Each power terminal of a battery module needs a threaded metal seat on which a cable's ring lug is clamped, and which leads up to 180 A down into a copper bar. The bar is 3 mm thick with a 9.0 mm hole; the lug must lie 10.5 mm above the bar's upper face, and the plastic that is later moulded round the seat, 15 × 16 mm in plan, ends 10 mm above that face. An M6 × 14 screw with a 12 mm washer, 3.1 mm of washers in all, clamps a lug about 2 mm thick at 5 N m, and the joint has to stay tight for ten years indoors; 12,000 are needed a year.

Plastic under a bolt creeps, so the clamp has to be metal all the way. This bush stands 0.5 mm above the plastic and takes the lug on a 12 mm face, as wide as the washer.

Around the M6 thread that leaves π/4 × (12² − 6²) = 85 mm² of brass, or 2.1 A/mm² at 180 A. Free-cutting C360 conducts less well than copper, but over 10.5 mm that matters little, and it turns and taps quickly from bar.

Below the shoulder, a spigot 8.85 mm across and 3 mm long fills the bar's hole. Silver braze has to flow in there, so that the current crosses at both the shoulder and the spigot. Silver braze with flux needs about 0.05 to 0.13 mm a side. A spigot of 8.95 mm would leave only 0.025 mm, and brass grows more than copper, which takes off another 0.01 mm at brazing heat. At 8.85 mm the room is 0.075 mm a side, and still about 0.065 mm when hot. Bar and bushes are then tinned together.

The thread runs through all 13.5 mm. With a 2 mm lug the screw engages 14 − 3.1 − 2 = 8.9 mm, and even without a lug it doesn't reach the end.

CAD program (CadQuery, mm):

```python
"""Terminal bush. The lug lies on its face. Its origin is the shoulder that stands on the conductor."""

import cadquery as cq

BUSH_D, BUSH_TOP = 12, 12  # the top, measured from the middle of the bar's thickness, stands proud of the plastic, so that none is in the clamp
COPPER = 3
BUSH_H, SPIGOT, BRAZE_GAP = BUSH_TOP - COPPER / 2, 9, 0.15  # the gap is on the diameter

result = (
    cq.Workplane("XY")
    .circle(BUSH_D / 2)
    .extrude(BUSH_H)
    .union(cq.Workplane("XY").circle((SPIGOT - BRAZE_GAP) / 2).extrude(-COPPER))
    .cut(cq.Workplane("XY", origin=(0, 0, -COPPER)).circle(6 / 2).extrude(COPPER + BUSH_H))
)
```
